- Body, within 50 mm diameter, of an 8 bar gripper; 3,000 a year; coolant mist. Heights from base, angles from ports.
- Machine: M4 at 90, 210, 330°; 3 mm dowels at 0, 180°; all on a 39 mm circle.
- Two M5 fittings, 4 mm studs.
- Piston seal: 32 mm bore, working from 14 to 21.5.
- Plug: 32.4 mm, from 3 to 7.1. Lever carrier: 31.9 mm, from 30.6 to 50.3, pushing up 643 N. A DIN 472 circlip 32 × 1.2 under each.
- Carrier's 3 mm dowel: radius 10, 60°, 7 mm proud.
- Jaw feet at 0, 120, 240°: sole at 52, flange 10 × 5.8, neck 6 wide to 60.9; 9 N m each.
- Levers, 5.6 thick, reach 54.3 between radii 7.5 and 16.5; a 12 mm rod reaches 55.6.
- Switch slots at ±60°: mouth 5.2, inside 6.5, depth 4.9.
- Ring: bore 42.2, from 42 to 45. Cap hooks: 41 mm diameter, ledge at 48.9. Cap's tab, 2.7 × 0.8: in the dowel's hole from above, down to 58.5.

One body has to be cylinder, jaw guide and mount, so I turn it from 6061-T6 bar, mill it and hard anodise it for the sliding faces. At 45 mm diameter, the switch slots leave 1.6 mm to the 32 mm bore and 0.75 mm at the upper circlip groove, enough for 8 bar.

The ports lie at 10.5 and 25 mm, outside the seal's working band. A 32.8 mm relief at each keeps the seals off the threads at assembly. A flat 22 mm from the axis seals the fittings and leaves 5.6 mm of thread for the studs.

The carrier's thrust goes straight into the bore's roof at 50.3 mm. Above it run three T-slots, each with a 6 mm window for its lever. Their running faces are held within 0.02 mm and gauged after the coat. The slot lips are chamfered to clear the radii of the jaws. The plug gets a 32.5 mm seat, whose cone stops it and leads the larger seals into the bore.

The part in CadQuery (millimetres):

```python
"""Housing. Origin: middle of the base. The ports and the first jaw lie on +X."""

import math
import cadquery as cq

JAWS = 3
EDGE = 0.3  # broken edges
LEAD, LEAD_L = 0.4, 0.8  # lead-in for seals and spigots: radial, axial
DRILL_POINT = 118
BODY_D = 45
SHOULDER_Z = 42
HOUSING_H = 60.6
SPIGOT_D = 42  # under the cap and ring
SNAP_Z, SNAP_W, SNAP_D = 46.5, 2.5, 41  # groove for the cap's beads
PORT_FACE = 22  # from the axis
PORT_FACE_Z = (5, 34)
PORT_Z = (10.5, 25)  # opens, closes
PORT_THREAD = 5
SENSOR_ANGLES = (60, -60)  # from the ports
SENSOR_MOUTH, SENSOR_W = 5.2, 6.5  # for standard T-slot cylinder switches
SENSOR_FLOOR, SENSOR_LIP = 17.6, 21.3  # from the axis
SENSOR_END_Z, SENSOR_LAND = 39.5, 21.1  # its end; the land above it, from the axis
SENSOR_CORNER = 1  # cutter's radius at the groove's end
MOUNT_PCD = 39
MOUNT_ANGLES = (90, 210, 330)
MOUNT_THREAD, MOUNT_DRILL, MOUNT_THREAD_L, MOUNT_DRILL_L = 4, 3.3, 8, 10.2  # M4
LOCATE_ANGLES = (0, 180)
LOCATE_L = 4  # H8 holes for 3 mm ISO 2338 dowels
PIN_D, PIN_DRILL = 3, 2.8  # all pins and dowels
REAM_RUNOUT = 0.6  # drilled beyond the reamer
BORE_D = 32  # honed
ROOF_Z = 50.3  # end of the bore
CENTRE_HOLE_D, CENTRE_HOLE_Z = 13, 53.9  # blind; clears the rod's crown
SEAT_D = 32.5  # for the base plug; leaves its circlip a lip of 0.6 (DIN 472: 0.85), loaded to 12 MPa
SEAT_CONE_L = 0.4  # stops the plug and leads the seals into the bore
RELIEF_D, RELIEF_W = BORE_D + 2 * LEAD, 4.8  # at each port, so that the seals pass clear of its thread
RUNOUT_Z = 42  # the same relief from here to the roof, for the hone and the levers' hubs
CLIP_GROOVE_D, CLIP_GROOVE_W = 33.7, 1.3  # DIN 472 for a 32 ring
CLIP_Z = (1.8, 29.2)  # under the plug, under the carrier
CLIP_T = 1.2
JAW_W = 10
SOLE_Z = 52
FLANGE_H = 5.8
FOOT_H = HOUSING_H - SOLE_Z
NECK_W = 6
JAW_EDGE = 0.15
GUIDE_ROOT = 0.2
LIP_TOP, LIP_EDGE = 0.45, GUIDE_ROOT  # chamfers over and under the slot's lips, which clear the root radii of the jaws' guide grooves
TEE_W = JAW_W + 0.3
WINDOW_R, WINDOW_Z, WINDOW_CORNER = 18, 49.5, 1.5  # the lever's way through the slot's floor
DOWEL_R, DOWEL_ANGLE = 10, 60
DOWEL_HOLE, DOWEL_MOUTH = 3.1, 4.3
PLUG_Z = CLIP_Z[0] + CLIP_T
PLUG_H = 4.1
FLOOR_Z = PLUG_Z + PLUG_H  # of the air chamber
FROM_AXIS = (False, True, False)


def polar(radius, angle, z=0):
    return (radius * math.cos(math.radians(angle)), radius * math.sin(math.radians(angle)), z)


def point_length(d):
    """Length of a twist drill's point."""
    return d / 2 / math.tan(math.radians(DRILL_POINT / 2))


def turned(points):
    """A closed outline of (radius, z) points, revolved about the Z axis."""
    return cq.Workplane("XZ").polyline(points).close().revolve(360, (0, 0, 0), (0, 1, 0))


def groove(size, z, open_d):
    """A ring groove (diameter, width) from z upward that opens to the diameter open_d."""
    d, width = size
    return turned([(d / 2, z), (open_d / 2, z), (open_d / 2, z + width), (d / 2, z + width)])


def blind_hole(d, length, drill, drill_length):
    """A tapped or reamed hole along +Z, with the drilled hole beyond it."""
    return turned([(0, 0), (d / 2, 0), (d / 2, length), (drill / 2, length), (drill / 2, drill_length),
                   (0, drill_length + point_length(drill))])


def sensor_groove():
    """The room for a T-slot switch on the +X side, open at the base."""
    depth = BODY_D / 2 - SENSOR_FLOOR
    mouth = (
        cq.Workplane("XY", origin=(SENSOR_FLOOR, 0, 0))
        .box(depth, SENSOR_MOUTH, SENSOR_END_Z, centered=FROM_AXIS)
        .edges("|X and >Z")
        .fillet(SENSOR_CORNER)
    )
    slot = (
        cq.Workplane("YZ", origin=(SENSOR_FLOOR, 0, 0))
        .slot2D(2 * (SENSOR_END_Z - SENSOR_CORNER), SENSOR_W, 90)
        .extrude(SENSOR_LIP - SENSOR_FLOOR)
    )
    flare = cq.Workplane("XY").polyline(SENSOR_FLARE).close().extrude(SHOULDER_Z)
    # Shallow land between the groove's end and the ring
    land = cq.Workplane("XY", origin=(SENSOR_LAND, 0, 0)).box(depth, SENSOR_MOUTH, SHOULDER_Z, centered=FROM_AXIS)
    return mouth.union(slot).union(flare).union(land)


def jaw_guide():
    """The room for one jaw on the +X side: T-slot, lead-in and the lever's window."""
    neck, under = NECK_W / 2, SOLE_Z + FLANGE_H
    lip = [(neck + LIP_EDGE, under), (neck, under + LIP_EDGE), (neck, HOUSING_H - LIP_TOP), (neck + LIP_TOP, HOUSING_H)]
    tee = (
        cq.Workplane("XY", origin=(BODY_D / 4, 0, SOLE_Z))
        .slot2D(BODY_D / 2 + TEE_W, TEE_W)
        .extrude(FLANGE_H)
    )
    lips = cq.Workplane("YZ").polyline(lip + [(-y, z) for y, z in lip[::-1]]).close().extrude(BODY_D / 2)
    mouth = cq.Workplane("XY", origin=(0, 0, SOLE_Z)).polyline(GUIDE_MOUTH).close().extrude(FOOT_H)
    window = (
        cq.Workplane("XY", origin=(0, 0, WINDOW_Z))
        .box(WINDOW_R, NECK_W, SOLE_Z - WINDOW_Z, centered=FROM_AXIS)
        .edges("|Z")
        .fillet(WINDOW_CORNER)
    )
    return tee.union(lips).union(mouth).union(window)


HOUSING_BODY = [(BODY_D / 2 - EDGE, 0), (BODY_D / 2, EDGE), (BODY_D / 2, SHOULDER_Z - JAW_EDGE)]
HOUSING_SPIGOT = [(BODY_D / 2 - JAW_EDGE, SHOULDER_Z), (SPIGOT_D / 2, SHOULDER_Z),
                  (SPIGOT_D / 2, HOUSING_H - LEAD_L), (SPIGOT_D / 2 - LEAD, HOUSING_H)]
HOUSING_SEAT = [(SEAT_D / 2 + LEAD, 0), (SEAT_D / 2, LEAD_L), (SEAT_D / 2, FLOOR_Z - SEAT_CONE_L), (BORE_D / 2, FLOOR_Z)]
PORT_RELIEFS = [[(BORE_D / 2, z - RELIEF_W / 2 - LEAD_L), (RELIEF_D / 2, z - RELIEF_W / 2),
                 (RELIEF_D / 2, z + RELIEF_W / 2), (BORE_D / 2, z + RELIEF_W / 2 + LEAD_L)] for z in PORT_Z]
BORE_RUNOUT = [(BORE_D / 2, RUNOUT_Z - LEAD_L), (RELIEF_D / 2, RUNOUT_Z), (RELIEF_D / 2, ROOF_Z)]
HOUSING_BORE = [*HOUSING_SEAT, *PORT_RELIEFS[0], *PORT_RELIEFS[1], *BORE_RUNOUT, (CENTRE_HOLE_D / 2, ROOF_Z),
                (CENTRE_HOLE_D / 2, CENTRE_HOLE_Z), (0, CENTRE_HOLE_Z + point_length(CENTRE_HOLE_D))]
CLIP_BORES = (SEAT_D, BORE_D)
GUIDE_MOUTH = [(SPIGOT_D / 2 - LEAD_L, -NECK_W / 2), (SPIGOT_D / 2 + LEAD_L, -NECK_W / 2 - 2 * LEAD),
               (SPIGOT_D / 2 + LEAD_L, NECK_W / 2 + 2 * LEAD), (SPIGOT_D / 2 - LEAD_L, NECK_W / 2)]
SENSOR_BREAK = math.sqrt(BODY_D ** 2 - SENSOR_MOUTH ** 2) / 2 - JAW_EDGE
SENSOR_FLARE = [(SENSOR_BREAK, -SENSOR_MOUTH / 2), (SENSOR_BREAK + 1, -SENSOR_MOUTH / 2 - 1),
                (SENSOR_BREAK + 1, SENSOR_MOUTH / 2 + 1), (SENSOR_BREAK, SENSOR_MOUTH / 2)]

housing = turned(HOUSING_BODY + HOUSING_SPIGOT + [(0, HOUSING_H)] + HOUSING_BORE[::-1])
housing = housing.cut(groove((SNAP_D, SNAP_W), SNAP_Z, BODY_D))

# Circlip grooves; a ramp on the unloaded flank lets the seals pass
for z, d in zip(CLIP_Z, CLIP_BORES):
    housing = housing.cut(groove((CLIP_GROOVE_D, CLIP_GROOVE_W), z, CENTRE_HOLE_D))
    flank = z + CLIP_GROOVE_W
    housing = housing.cut(turned([(d / 2, flank), (d / 2 + LEAD, flank), (d / 2, flank + LEAD_L)]))

guide = jaw_guide()
for i in range(JAWS):
    housing = housing.cut(guide.rotate((0, 0, 0), (0, 0, 1), i * 360 / JAWS))

sensor = sensor_groove()
for angle in SENSOR_ANGLES:
    housing = housing.cut(sensor.rotate((0, 0, 0), (0, 0, 1), angle))

# Port face and ports
housing = housing.cut(
    cq.Workplane("XY", origin=(PORT_FACE, 0, PORT_FACE_Z[0]))
    .box(BODY_D, BODY_D, PORT_FACE_Z[1] - PORT_FACE_Z[0], centered=FROM_AXIS)
)
housing = (
    housing.copyWorkplane(cq.Workplane("YZ", origin=(PORT_FACE, 0, 0)))
    .pushPoints([(0, z) for z in PORT_Z])
    .hole(PORT_THREAD, PORT_FACE)
)

# Mounting threads and dowel holes
mount_hole = blind_hole(MOUNT_THREAD, MOUNT_THREAD_L, MOUNT_DRILL, MOUNT_DRILL_L)
for angle in MOUNT_ANGLES:
    housing = housing.cut(mount_hole.translate(polar(MOUNT_PCD / 2, angle)))
locate_hole = blind_hole(PIN_D, LOCATE_L, PIN_DRILL, LOCATE_L + REAM_RUNOUT)
for angle in LOCATE_ANGLES:
    housing = housing.cut(locate_hole.translate(polar(MOUNT_PCD / 2, angle)))

# One hole clocks the carrier from below and the cap from above
roof = cq.Plane(origin=polar(DOWEL_R, DOWEL_ANGLE, ROOF_Z), xDir=(1, 0, 0), normal=(0, 0, -1))
housing = (
    housing.copyWorkplane(cq.Workplane(roof))
    .pushPoints([(0, 0)])
    .cskHole(DOWEL_HOLE, DOWEL_MOUTH, 90, HOUSING_H - ROOF_Z)
)

result = housing
```
